The base of a portable thickness planer stands on the bench and carries everything else. Heights are from the bench; x and y from the middle, in mm.

1. Four lifting spindles at x ±217, y ±102 turn in 26 x 8 bearings with upper faces at 68. Plates hold these down, each with two M4 screws 20 either side in x.
2. A chain round all four, on 26.5 pitch circles, runs at heights 47 to 56. Two M5 tensioner screws enter from below at (150, 103) and (-150, -103).
3. A 357 x 270 wear plate lies at 83. M4 rail screws: x ±172, y 0 and ±115.
4. Tables: 6 mm hinge screws at y ±147, height 75, outside x ±179; M6 stops at (±178, ±164).
5. Panels: M6 at height 76, at (±221, ±131), (264, 25) and (-264, -25).
6. Depth stop: M6 at (243, -46), M5 at (243, -12).
7. Bed load 1,100 N; sag under 0.1.
8. Four M8 bench bolts, 6 kN each.
9. 4,000 a year.

So many bosses at set places, on a part that must stay light, point to a die casting: A380 with 3.5 mm walls and mostly 1 to 2 degrees of draft, powder coated.

Sag decides the ribs. Three cross ribs lie inside the chain's loop, so they can reach down to 46, which is 37 mm below the bed's seat. Four ribs the other way cross the chain's runs and stop at 57, just above it. The sag still needs a test.

The bed, the bearing seats and a 57 x 33 mm pad round each seat carry about 0.4 mm of stock and are milled in one set-up. The plates then lie level with the bearings.

A bench bolt would bend a thin foot, so a boss under each hole stands on the bench. At its narrow end it has about 123 mm², and 6 kN gives 49 MPa.

Arches in the side walls give room for the hands.

CAD program (build123d, mm):

```python
"""Base."""

import math
from functools import cache
from build123d import *

ADD, CUT, KEEP = Mode.ADD, Mode.SUBTRACT, Mode.INTERSECT
UP = (0, 0, 1)
DOWN = (0, 0, -1)
SIDES = (1, -1)
CORNERS = [(1, -1), (1, 1), (-1, 1), (-1, -1)]  # front right first
PITCHES = {3: 0.5, 4: 0.7, 5: 0.8, 6: 1, 8: 1.25, 12: 1.75}
STOCK = 0.4  # left on die castings where they are machined
BASE_X, BASE_Y, BASE_WALL, DECK = 279.5, 170, 3.5, 68
FOOT_X, FOOT_H, PLINTH_H, ARCH_Y, ARCH_H = 173, 37, 11, 62, (31, 46)
BED, BED_X, BED_Y, WEAR_T = 84, 178.5, 135, 1
RIBS_X, RIBS_Y, RIB_Z = (-110, -37, 37, 110), (-55, 0, 55), 57
CROSS_RIB_Z = ARCH_H[1]  # the ribs under rollers and cutterhead keep the bed flat, and are as deep as the end walls
BOLTS = [(sx * 232, sy * 152) for sx, sy in CORNERS]  # M8 bench bolts
BOLT_HOLE, BOLT_BOSS = 9, 18.5  # under each hole a boss stands on the bench
RAIL_W = 13
RAIL_HOLES = (-115, 0, 115)
RAIL_X = BED_X - RAIL_W / 2
SHEET = 1.2
TABLE_X = 178
HINGE_Y = 147
HINGE_Z = 75
LUG_X = (179.4, 187.2)
REST_X, REST_Y, TOWER_Z = TABLE_X, 164, 55  # the stop screws stand under the table's flanges
PANEL_X = 265
PANEL_Y = 132
PANEL_CORNER = 28
LOW_SCREW_X = 221
LOW_SCREW_Z = 76
SIDE_SCREW_Y = 25
SPINDLE_X, SPINDLE_Y = 217, 102
SPINDLES = [(sx * SPINDLE_X, sy * SPINDLE_Y) for sx, sy in CORNERS]
PLATE_SCREW = 20
BEARING_PLATE = (20, 33)
PLATE_PAD = (60, 35)  # the deck is milled under each bearing plate
SPROCKET_L = 10
SPROCKET_Z = DECK - 8 - SPROCKET_L
IDLER_AT = (150, 103.25)
STEP_AT = (243, -46)
DETENT_R = 34


def polar(r, angle, about=(0, 0)):
    return about[0] + r * math.cos(math.radians(angle)), about[1] + r * math.sin(math.radians(angle))


def slope(angle):
    return math.tan(math.radians(angle))


def raised(sketch, z, taper=0, plane=Plane.XY, mode=ADD, rim=0):
    """The sketch, from z[0] to z[1], narrowing on the way; rim is the radius round its far face."""
    with BuildPart() as body:
        extrude(sketch, abs(z[1] - z[0]), dir=UP, taper=taper)
        if rim:
            fillet(body.faces().sort_by(Axis.Z)[-1].edges(), rim)
        if z[1] < z[0]:
            mirror(about=Plane.XY, mode=Mode.REPLACE)
    add(body.part.moved(plane.offset(z[0]).location), mode=mode)


def shape(points, r=0, inset=0):
    clockwise = sum(a[0] * b[1] - a[1] * b[0] for a, b in zip(points, points[1:] + points[:1])) < 0
    with BuildSketch() as outline:
        Polygon(*points[::-1] if clockwise else points, align=None)
        if inset:
            offset(amount=-inset, kind=Kind.INTERSECTION)
        if r:
            fillet(outline.vertices(), r)
    return outline.sketch


def rectangle(x, y):
    return [(x[0], y[0]), (x[1], y[0]), (x[1], y[1]), (x[0], y[1])]


def octagon(x, y, corner):
    return [(x - corner, -y), (x, corner - y), (x, y - corner), (x - corner, y), (corner - x, y), (-x, y - corner), (-x, corner - y), (corner - x, -y)]


def span(middle, size):
    return middle - size / 2, middle + size / 2


def block(x, y, z, r=0, taper=0, plane=Plane.XY, mode=ADD):
    raised(shape(rectangle(x, y), r), z, taper, plane, mode)


def revolved(points, at=(0, 0), plane=Plane.XY, mode=ADD):
    with BuildPart() as body:
        with BuildSketch(Plane.XZ):
            Polygon(*points, align=None)
        revolve()
    add(body.part.moved(plane.location * Pos(*at)), mode=mode)


def peg(at, d, z, taper=0, plane=Plane.XY, mode=ADD):
    revolved([(0, z[0]), (d / 2, z[0]), (d / 2 - abs(z[1] - z[0]) * slope(taper), z[1]), (0, z[1])], at, plane, mode)


def hull(circles):
    """The outline of a belt round circles (x, y, r), given anticlockwise."""
    with BuildSketch() as outline:
        with BuildLine():
            turns = tangents(circles)
            for k, (x, y, r) in enumerate(circles):
                nx, ny, nr = circles[(k + 1) % len(circles)]
                CenterArc((x, y), r, turns[k - 1], (turns[k] - turns[k - 1]) % 360)
                Line(polar(r, turns[k], (x, y)), polar(nr, turns[k], (nx, ny)))
        make_face()
    return outline.sketch


def tangents(circles):
    pairs = zip(circles, circles[1:] + circles[:1])
    return [math.degrees(math.atan2(b[1] - a[1], b[0] - a[0]) - math.acos((a[2] - b[2]) / math.dist(a[:2], b[:2]))) for a, b in pairs]


def hole(at, along, d, depth, **kind):
    """tap=True: a thread of size d, drilled three pitches deeper; sink=the countersink's diameter."""
    return dict(at=at, along=along, d=d, depth=depth, **kind)


def drilled(holes):
    with BuildPart() as room:
        for h in holes:
            r, depth, mouth = h["d"] / 2, h["depth"], Plane(h["at"], z_dir=h["along"])
            peg((0, 0), h["d"], (-0.5, depth), plane=mouth)
            if h.get("tap"):
                pitch = PITCHES[h["d"]]
                peg((0, 0), h["d"] - pitch, (0, depth + 3 * pitch), plane=mouth)
            if h.get("sink"):
                revolved([(0, 0), (h["sink"] / 2, 0), (r, h["sink"] / 2 - r), (0, h["sink"] / 2 - r)], plane=mouth)
    add(room.part, mode=CUT)


def cored(holes, depth):
    """The cast leads of tapped holes."""
    for h in holes:
        peg((0, 0), 0.76 * h["d"], (-STOCK, depth), 2.5, Plane(h["at"], z_dir=h["along"]), CUT)


SEAT_TOP = BED - WEAR_T
SPINDLE_SEATS = [hole((*at, DECK), DOWN, 26, 8) for at in SPINDLES]  # 6000 bearings
RAIL_TAPS = [hole((s * RAIL_X, y, SEAT_TOP), DOWN, 4, 10, tap=True) for s in SIDES for y in RAIL_HOLES]
PLATE_TAPS = [hole((x + s * PLATE_SCREW, y, DECK), DOWN, 4, 12.5, tap=True) for x, y in SPINDLES for s in SIDES]
REST_TAPS = [hole((sx * REST_X, sy * REST_Y, TOWER_Z), DOWN, 6, 14.5, tap=True) for sx, sy in CORNERS]
STEP_TAPS = [hole((*STEP_AT, DECK), DOWN, 6, 13, tap=True), hole((*polar(DETENT_R, 90, STEP_AT), DECK), DOWN, 5, 13, tap=True)]
PANEL_TAPS = [hole((sx * LOW_SCREW_X, sy * (PANEL_Y - SHEET), LOW_SCREW_Z), (0, -sy, 0), 6, 10.5, tap=True) for sx, sy in CORNERS]
PANEL_TAPS += [hole((s * (PANEL_X - SHEET), s * SIDE_SCREW_Y, LOW_SCREW_Z), (-s, 0, 0), 6, 10.5, tap=True) for s in SIDES]
HINGE_HOLES = [hole((sx * (LUG_X[1] - 0.2), sy * HINGE_Y, HINGE_Z), (-sx, 0, 0), 6.1, 9) for sx, sy in CORNERS]
IDLER_TAPS = [hole((s * IDLER_AT[0], s * IDLER_AT[1], SPROCKET_Z + 5.5), UP, 5, 10, tap=True) for s in SIDES]


@cache
def base_body(inset):
    foot = [(FOOT_X, -BASE_Y), (BASE_X - 37, -BASE_Y), (BASE_X - 1, 36 - BASE_Y), (BASE_X - 1, BASE_Y - 36), (BASE_X - 37, BASE_Y), (FOOT_X, BASE_Y)]
    with BuildPart() as body:
        for s in SIDES:
            raised(shape([(s * x, y) for x, y in foot], 8 - inset, inset), (0, FOOT_H - inset), 2, rim=2.5 - inset / 3)
        for sx, sy in CORNERS:  # towers of the tables' hinges and stops
            raised(shape(rectangle((sx * (FOOT_X - 1.5), sx * 204), (sy * (PANEL_Y - 20), sy * (BASE_Y + 1.5))), 7.6 - inset, inset), (0, TOWER_Z - inset), 1)
        raised(shape(octagon(PANEL_X + 7, PANEL_Y + 5.5, PANEL_CORNER + 2), 9 - inset, inset), (0, DECK - inset), 2, rim=2.5 - inset / 3)
        raised(shape(rectangle(span(0, 2 * BED_X + 2), span(0, 2 * BED_Y - 2)), 6 - inset, inset), (SEAT_TOP - 28.6, SEAT_TOP + STOCK - inset), 2)
        if not inset:
            for s in SIDES:
                raised(shape([(s * x, y) for x, y in foot], 9, -1), (0, PLINTH_H), 2)
    return body.part


def base_arches():
    """A hand arch at each side, and a wide one under each table."""
    with BuildPart() as arches:
        for s in SIDES:
            side = [(-ARCH_Y - 6, -20), (ARCH_Y + 6, -20), (ARCH_Y - 6, ARCH_H[0]), (6 - ARCH_Y, ARCH_H[0])]
            raised(shape(side, 18), (s * (PANEL_X - 5), s * (BASE_X + 5)), plane=Plane.YZ)
            end = [(2 - FOOT_X, -20), (FOOT_X - 2, -20), (FOOT_X - 5, ARCH_H[1]), (5 - FOOT_X, ARCH_H[1])]
            raised(shape(end, 6), (s * (PANEL_Y - 5), s * (PANEL_Y + 10)), plane=Plane.XZ)
    return arches.part


@cache
def base_casting():
    under = DECK - BASE_WALL + 1
    with BuildPart() as base:
        add(base_body(0))
        with BuildPart() as ear:
            block(span(0, LUG_X[1] - LUG_X[0]), (-9, 9), (TOWER_Z - 1, HINGE_Z + 7), taper=0.7)
            raised(hull([(0, TOWER_Z - 1, 8.8), (0, HINGE_Z, 6.5)]), (-5, 5), plane=Plane.YZ, mode=KEEP)
        with Locations([(sx * sum(LUG_X) / 2, sy * HINGE_Y) for sx, sy in CORNERS]):
            add(ear.part)
        for h in PANEL_TAPS:  # lugs for the panels
            with Locations(Location(h["at"][:2], (0, 0, math.degrees(math.atan2(h["along"][1], h["along"][0]))))):
                block((0, 7.6), (-7, 7), (DECK - 1, LOW_SCREW_Z + 6.5), taper=0.7)
        add(base_body(BASE_WALL), mode=CUT)
        for h in REST_TAPS:
            peg(h["at"][:2], 10.4, (TOWER_Z - 1, TOWER_Z - 12), 1)
        with BuildPart() as ribs:
            for x in RIBS_X:
                block(span(x, 4), span(0, 2 * BED_Y - 5), (SEAT_TOP - 1, RIB_Z), taper=1.5)
            for y in RIBS_Y:
                block(span(0, 2 * BED_X - 2), span(y, 4), (SEAT_TOP - 1, CROSS_RIB_Z), taper=1.5)
        add(ribs.part)
        for at in SPINDLES:
            peg(at, 35, (under, RIB_Z), 3)
            with Locations(at):
                raised(hull(plate_circles(BEARING_PLATE[1], PLATE_SCREW)), (DECK, DECK + STOCK), 10)
        for h in PLATE_TAPS + STEP_TAPS:
            peg(h["at"][:2], 2 * h["d"] + 1.5, (under, RIB_Z), 3)
        for h in RAIL_TAPS:
            peg(h["at"][:2], 9.5, (SEAT_TOP - 1, DECK - 2), 2)
        for h in IDLER_TAPS:
            peg(h["at"][:2], 12, (SEAT_TOP - 1, h["at"][2]), 2)
            peg(h["at"][:2], 7, (SEAT_TOP + STOCK, DECK + 4.5), 3, mode=CUT)
        cored(RAIL_TAPS + PLATE_TAPS + STEP_TAPS + IDLER_TAPS + REST_TAPS, 8.5)
        for at in BOLTS:
            peg(at, BOLT_BOSS, (FOOT_H - 1, 0), 1.5)
            peg(at, BOLT_HOLE, (FOOT_H, 0), -1.5, mode=CUT)
        for at in SPINDLES:
            peg(at, 26 - 1.5 * STOCK, (DECK + STOCK, DECK - 8 + STOCK), 3, mode=CUT)
            peg(at, 21, (RIB_Z, DECK), 4, mode=CUT)
        add(base_arches(), mode=CUT)
    return base.part


def plate_circles(outside, screw):
    return [(screw, 0, 8.5), (0, 0, outside / 2), (-screw, 0, 8.5), (0, 0, outside / 2)]


with BuildPart() as base:
    add(base_casting())
    split(bisect_by=Plane.XY.offset(SEAT_TOP), keep=Keep.BOTTOM)
    for x, y in SPINDLES:
        block(span(x, PLATE_PAD[0]), span(y, PLATE_PAD[1]), (DECK, DECK + 1), mode=CUT)
    drilled(SPINDLE_SEATS + RAIL_TAPS + PLATE_TAPS + REST_TAPS + STEP_TAPS + PANEL_TAPS + HINGE_HOLES + IDLER_TAPS)

result = base.part
```
